The bottom outlet of a spraying drone's tank needs a cap that also carries the hose fitting. Customers unscrew it by hand to clean the strainer behind it. Measure from the mouth of the tank's neck.

- The neck has a 36 mm outside thread of 3 mm pitch, which runs 14.5 mm from the mouth toward the tank. A 46 mm flange follows at 19 mm.
- The strainer's rubber rim, 35.6 mm across with a 15 mm opening, lies between mouth and cap and is squeezed to 1.7 mm.
- A hose elbow screws into the cap from outside, on the axis: G1/4 male thread, 8 mm long, with a 17 mm hexagon and its own face seal. The 12 mm hose is a push fit in the elbow, and is released before the cap is turned.

The liquid stands at only 0.02 bar, but it may be any pesticide or fertiliser, and gloves will be wet. 300 a year.

Polypropylene stands up to most farm chemicals and is tough enough to be screwed on and off daily. The cap is injection moulded as a plain cup, and its threads are cut afterwards, which saves an unscrewing core at 300 a year.

The program draws the cup's bore at 36 mm, the full diameter of the neck's thread. It must be moulded at 33 mm, or there is nothing to cut that thread in. Only the 4.5 mm next to the sealing face is then turned out to 36 mm, for the rubber rim and the cutter's run-out. The skirt reaches 15.5 mm from the sealing face, so it covers nearly all of that thread and stays clear of the flange. The wall is 2.5 mm outside the thread, and twelve ribs round it give a wet glove some hold.

The top alone is too thin for a pipe thread, so a boss rises 10 mm from the sealing face, bored right through for G1/4: 11.8 mm before tapping, though it is drawn at the thread's full 13.16 mm. That takes the elbow's 8 mm of thread with room to spare. The boss is 19 mm across at its end, which leaves a flat ring 2.9 mm wide for the elbow's seal and backs its hexagon almost to the corners.

The part in CadQuery (millimetres):

```python
"""Outlet cap."""

import cadquery as cq

G14_D = 13.16

OUTLET_D = 36
CAP_WALL = 2.5
OUTLET_CAP_H = 18


def screw_cap(d, height, ribs, bore):
    """A ribbed cap over a neck of diameter d, open toward -z, with its seat at z = 0; bore: at the seat and at the mouth."""
    r = d / 2 + CAP_WALL
    cap = (
        cq.Workplane("XZ")
        .polyline([
            (0, 0),
            (bore[0] / 2, 0),
            (bore[1] / 2, CAP_WALL - height),
            (r + 0.3, CAP_WALL - height),
            (r - 0.1, CAP_WALL - 1.5),
            (r - 1.6, CAP_WALL),
            (0, CAP_WALL),
        ])
        .close()
        .revolve(360, (0, 0, 0), (0, 1, 0))
    )
    rib = cq.Solid.makeCone(1.6, 1.2, height - 3)
    grip = (
        cq.Workplane("XY", origin=(0, 0, CAP_WALL - height))
        .polarArray(r - 0.2, 0, 360, ribs)
        .eachpoint(lambda loc: rib.moved(loc), useLocalCoordinates=True)
    )
    return cap.union(grip)


OUTLET_BOSS = 10


def outlet_cap_body(bore=(OUTLET_D, OUTLET_D)):
    boss = cq.Workplane(obj=cq.Solid.makeCone(9.7, 9.5, OUTLET_BOSS))
    return screw_cap(OUTLET_D, OUTLET_CAP_H, 12, bore).union(boss)


result = (
    outlet_cap_body()
    .faces(">Z")
    .workplane(origin=(0, 0, OUTLET_BOSS))
    .hole(G14_D)
)
```
